When an indoor blimp flies without its 120 g payload, ballast has to take the payload's place. This is the coarse unit of that ballast; a 3 g unit and putty make up the rest.

Requirements:
- 15 g each, within 0.5 g.
- It hangs under the hull's belly on a hook-and-loop dot, 15 mm across and 2 mm thick as a pair.
- The dots of neighbouring weights are 36 mm apart, centre to centre, and the weights may not touch.
- The belly curves away upward, with a radius of about 300 mm.
- Pupils peel the weights off and press them on by hand, right beside a film 0.025 mm thick that a burr would cut.
- Damp hands and years in a store must not leave rust on the film.
- Seven go on each craft, so 70 are needed a year.

A disc has no corners to catch the film and needs no aligning on its dot. With centres 36 mm apart, 35 mm is the largest round diameter that still leaves a gap.

At that diameter, 2 mm of stainless steel weighs 962 mm² × 2 mm × 0.008 g/mm³ = 15.4 g, inside the tolerance. Aluminium would have to be about 6 mm thick for the same mass, and plain steel would rust.

The discs are laser-cut from sheet, which needs no tool for 70 a year, and then tumbled to take the burr off both edges. The flat face sticks straight to the dot. Since the belly curves away from the disc, its rim stays at least the dots' 2 mm clear of the film.

The part in CadQuery (millimetres):

```python
"""Trim weight."""

import cadquery as cq

WEIGHT_D = 35
WEIGHT_T = 2

result = cq.Workplane("XY").circle(WEIGHT_D / 2).extrude(WEIGHT_T)
```
